Each rotor arm of a folding farm drone turns on this part, which is screwed to the frame. Datum: the middle of the open arm's end face, x outboard, y toward the hinge pin, z along the pin.

- Frame: flat seat at x = -45, with a 30 mm recess 3.5 deep and M6 threads at y, z = ±17. Leads need a 24 mm way through.
- Arm: end face 56 wide (y) and 64 high. Its 36 mm tongue, with a 1.5 mm spacer on each side, turns 120° on a 12 mm bolt at (11, 40), 64 mm under the head. The bushes are 14 mm outside. At 120° a horn on the tongue stops on the fork, between the ears at y = 28.
- Latch: a 14 mm cross pin, 30 long, at (-22, -45), pulled outboard with 3.5 kN. Its 6 mm stud has a 22 mm tail, with two 14 mm spring washers and an M6 nut on it, and must swing out 22° and stop.
- Folded arm: an 8 mm ball lock pin of 60 mm grip at (1.7, 59.9), holding 150 N m.
- Hover bends the joint upward with 221 N m, full thrust with 396 N m. The pin leans 12° from upright, about the arm's axis, so lift also turns a rear arm toward folding and presses a front arm shut.
- It fits left and right arms; 2,000 a year.

High local loads in a small block call for 7075-T6, milled and anodised.

What matters most is where the arm bears. The latch gives 3.5 kN × 85 mm = 298 N m about the pin. If the arm bore on the whole face, down to y = -28, the contact force would be only 4.4 kN. Acting at the 32 mm edge, that resists 140 N m, so the joint would open in hover. I therefore relieve the face by 0.5 mm and leave two pads from y = 14 to 28. Their far edge is 26 mm from the pin, so they carry 11.4 kN and hold to 365 N m, as long as lift doesn't turn the arm about the pin. On a rear arm it does, with sin 12° = 0.21 of its moment. Hover takes 46 N m from the latch's 298, which leaves 9.7 kN and 310 N m, so the joint stays shut. Full thrust takes 82 N m, which leaves 8.3 kN and 266 N m against a bending of 387 N m. The ears then take the other 121 N m, as 2.3 kN each.

The ears are 12.4 mm thick with 39.2 mm between them. Both have a spot face for the lock pin, so one fork serves either side. A 16 mm slot clears the latch stud and its 14 mm washers, and its floor stops the tail at 22°. The M6 heads sink 22 mm into counterbores.

The model, in CadQuery:

```python
"""Hinge fork. Both ears have a seat for the lock pin, so that one fork serves left and right."""

import math
import cadquery as cq

CLEAR = {3: 3.4, 4: 4.5, 5: 5.5, 6: 6.6, 8: 8.2}
LEAD_IN = 0.5
NODE_S, FACE_S = 765, 720
FORK_L, FORK_W, FORK_H = NODE_S - FACE_S, 56, 64
FORK_BOLT = 17
FORK_WAY_D = 24
PILOT_D = 30
WAY_CHAMFER = 1.5
PIVOT, EAR_R, TONGUE_H, SPACER_T, HINGE_D = (11, 40), 11, 36, 1.5, 12
HINGE_BUSH = (HINGE_D, 14, 12)  # bore, outside, length
PAD_V, PAD_H = 14, 0.5  # the shut arm bears on two pads near the pin, so the latch presses them with 11.4 kN, which holds 365 N m; lift on a rear arm takes some of that away
LOCK_R, LOCK_ANGLE, LOCK_BOSS = 22, 115, 9  # from the pivot; a ball lock pin through both ears holds the folded arm, to 150 N m
LOCK_D = 8
LOCK_SEAT = (13, 2.2)
LATCH_V = -45
LATCH_W = 30
ANCHOR_U = -22
ANCHOR_D = 14
CLEVIS_GAP = 16
LINK_SWING = 22
STUD_D = 6
STUD_TAIL = 22


def sin(degrees):
    return math.sin(math.radians(degrees))


def cos(degrees):
    return math.cos(math.radians(degrees))


def polar(r, degrees, about=(0, 0)):
    return (about[0] + r * cos(degrees), about[1] + r * sin(degrees))


FORK_SCREWS = [(a * FORK_BOLT, b * FORK_BOLT) for a in (-1, 1) for b in (-1, 1)]
FORK_SEAT = 22  # depth of the screws' counterbores
CLEVIS_FLOOR = LATCH_V + STUD_TAIL * sin(LINK_SWING) + STUD_D / 2 * cos(LINK_SWING) - 0.5 * sin(LINK_SWING)  # the tail of the swung-out stud stops on it
LOCK_AT = polar(LOCK_R, LOCK_ANGLE, PIVOT)
EAR_GAP = TONGUE_H / 2 + SPACER_T + 0.1
FORK_WAIST_H = 50

side, top = FORK_W / 2, FORK_H / 2

# body
fork = cq.Workplane("YZ").rect(FORK_W, FORK_H).extrude(-FORK_L).edges("|X and <Y").fillet(10)

# ears
web = (
    cq.Workplane("XY", origin=(0, 0, -top))
    .polyline([
        (-FORK_L, side - 1), (0, side - 1), (0, PIVOT[1] - EAR_R), (PIVOT[0], PIVOT[1] - EAR_R),
        polar(LOCK_BOSS, 130, LOCK_AT), (-FORK_L, side),
    ])
    .close()
    .extrude(FORK_H)
)
lean = math.degrees(math.acos((EAR_R - LOCK_BOSS) / LOCK_R))
right, left = LOCK_ANGLE - lean, LOCK_ANGLE + lean
ear = (
    cq.Workplane("XY", origin=(0, 0, -top))
    .moveTo(*polar(LOCK_BOSS, right, LOCK_AT))
    .threePointArc(polar(LOCK_BOSS, LOCK_ANGLE, LOCK_AT), polar(LOCK_BOSS, left, LOCK_AT))
    .lineTo(*polar(EAR_R, left, PIVOT))
    .threePointArc(polar(EAR_R, LOCK_ANGLE + 180, PIVOT), polar(EAR_R, right, PIVOT))
    .close()
    .extrude(FORK_H)
)
ear_gap = (
    cq.Workplane("XY")
    .box(FORK_L + 2 * PIVOT[0] + 1, 80 - side, 2 * EAR_GAP, centered=(False, False, True))
    .translate((-FORK_L, side, 0))
)
fork = fork.union(web).union(ear).cut(ear_gap)

# pads
relief = (
    cq.Workplane("YZ")
    .polyline([
        (-side, -top), (PAD_V, -top), (PAD_V, -EAR_GAP), (side, -EAR_GAP),
        (side, EAR_GAP), (PAD_V, EAR_GAP), (PAD_V, top), (-side, top),
    ])
    .close()
    .extrude(-PAD_H)
)
fork = fork.cut(relief)

# waist
waist = (
    cq.Workplane("XY")
    .box(FORK_L - 12, FORK_W + 21, top, centered=False)
    .translate((5 - FORK_L, -FORK_W, FORK_WAIST_H / 2))
    .edges("|Z and >Y")
    .fillet(6.5)
)
fork = fork.cut(waist).cut(waist.mirror("XY"))

# clevis
clevis = (
    cq.Workplane("XY", origin=(0, 0, -LATCH_W / 2))
    .polyline([
        (-FORK_L, 1 - side), (-FORK_L, CLEVIS_FLOOR), (ANCHOR_U - 11, CLEVIS_FLOOR), (ANCHOR_U - 11, LATCH_V - 11),
        (ANCHOR_U + 11, LATCH_V - 11), (ANCHOR_U + 11, -side), (-3, -side), (-3, 1 - side),
    ])
    .close()
    .extrude(LATCH_W)
    .edges("|Z and <Y")
    .fillet(10)
    .edges(cq.selectors.NearestToPointSelector((ANCHOR_U - 11, CLEVIS_FLOOR, 0)))
    .fillet(6.5)
    .edges(cq.selectors.NearestToPointSelector((ANCHOR_U + 11, -side, 0)))
    .fillet(6.5)
)
clevis_gap = (
    cq.Workplane("XY")
    .box(FORK_L, CLEVIS_FLOOR + 70, CLEVIS_GAP, centered=(False, False, True))
    .translate((-FORK_L, -70, 0))
    .edges("|X and >Y")
    .fillet(6.5)
)
fork = fork.union(clevis.cut(clevis_gap))

# pilot, cable way and screws
pilot = cq.Workplane("YZ", origin=(-FORK_L, 0, 0)).circle((PILOT_D - 0.1) / 2).extrude(-3)
fork = (
    fork.union(pilot)
    .copyWorkplane(cq.Workplane("YZ", origin=(-PAD_H, 0, 0)))
    .cskHole(FORK_WAY_D, FORK_WAY_D + 2 * WAY_CHAMFER, 90, depth=FORK_L + 3)
    .copyWorkplane(cq.Workplane("YZ"))
    .pushPoints(FORK_SCREWS)
    .cboreHole(CLEAR[6], 11, FORK_SEAT, depth=FORK_L)
)

# lock pin, hinge and anchor bores, each from both sides
for s in (-1, 1):
    lock_face = cq.Plane((*LOCK_AT, s * top), (1, 0, 0), (0, 0, s))
    fork = fork.copyWorkplane(cq.Workplane(lock_face)).cboreHole(LOCK_D + 0.1, *LOCK_SEAT, depth=top)
    for at, d, length in ((PIVOT, HINGE_BUSH[1], FORK_H), ((ANCHOR_U, LATCH_V), ANCHOR_D, LATCH_W)):
        face = cq.Plane((*at, s * length / 2), (1, 0, 0), (0, 0, s))
        fork = fork.copyWorkplane(cq.Workplane(face)).cskHole(d, d + 2 * LEAD_IN, 90, depth=length / 2)

result = fork
```
